Design the inner wall of a vacuum bottle, the one that holds the drink.

- Heights from the bottle's foot. The outer shell is 72.2 mm inside up to about 173, then curves in to 59 mm at 188 and a 51.7 mm neck.
- Top: the shell's mouth has a 50.6 mm bore from 206 to 209. The two are joined airtight there, and the liner touches the shell nowhere else.
- Bottom: a separate cup with a 66.4 mm socket, from a step at 28 up to 31; airtight joint.
- Vacuum gap along the body: 2 mm or more.
- Ice cubes of 30 mm must pass the mouth, and the bottle must hold 500 mL.
- Up to 1.2 bar outward. Little heat may creep down from the mouth.
- Cold drinks, washing at 60 °C, food contact.
- 300,000 a year.

A 66.4 mm body leaves 2.9 mm to the shell, and the 49.8 mm mouth passes a 30 mm cube, which is 42 mm across its corners.

I use 304 stainless, 0.4 mm thick. The hoop stress is 0.12 MPa × 33 / 0.4 = 10 MPa, so pressure doesn't set the thickness. Heat favours a thin wall: the neck has only 63 mm² of steel to conduct through.

The liner is deep drawn neck first. The punch leaves by the wide lower end, which therefore stays open for the cup, and the closed end is trimmed off to make the mouth. The shoulder has generous corners of 14 and 4 mm for the draw, and follows the shell's shoulder so that the gap holds there too.

Both ends are plain cylinders: the upper one fits the shell's 50.6 mm bore, and the lower one sits 3 mm deep in the socket, down to its step. After welding the steel is passivated.

CAD program (CadQuery, mm):

```python
"""Liner."""

import math

import cadquery as cq

SHOULDER_Z = 181
WAIST = (28.8, 188)
SHEET = 0.4
MOUTH_R = 25.3
RIM_Z = 209
LINER_R = 33.2
SEAM_Z = 28
SHOULDER_BEND = 14
NECK_BEND = 4

SHOULDER = (LINER_R, SHOULDER_Z - 1.5)
NECK = (MOUTH_R, WAIST[1] - 2)
SLOPE = math.atan2(SHOULDER[0] - NECK[0], NECK[1] - SHOULDER[1])  # from the vertical


def wall_points(inset):
    """Ends and tangent points of a wall face, listed upward, inset from the outer face."""
    t = math.tan(SLOPE / 2)
    dx, dz = math.sin(SLOPE), math.cos(SLOPE)
    x1, z1 = SHOULDER[0] - inset, SHOULDER[1] - inset * t
    x2, z2 = NECK[0] - inset, NECK[1] - inset * t
    a = (SHOULDER_BEND - inset) * t
    b = (NECK_BEND + inset) * t
    return [
        (x1, SEAM_Z),
        (x1, z1 - a),
        (x1 - a * dx, z1 + a * dz),
        (x2 + b * dx, z2 - b * dz),
        (x2, z2 + b),
        (x2, RIM_Z),
    ]


outer = wall_points(0)
inner = wall_points(SHEET)

result = (
    cq.Workplane("XZ")
    .moveTo(*outer[0])
    .lineTo(*outer[1])
    .tangentArcPoint(outer[2], relative=False)
    .lineTo(*outer[3])
    .tangentArcPoint(outer[4], relative=False)
    .lineTo(*outer[5])
    .lineTo(*inner[5])
    .lineTo(*inner[4])
    .tangentArcPoint(inner[3], relative=False)
    .lineTo(*inner[2])
    .tangentArcPoint(inner[1], relative=False)
    .lineTo(*inner[0])
    .close()
    .revolve(360, (0, 0, 0), (0, 1, 0))
)
```
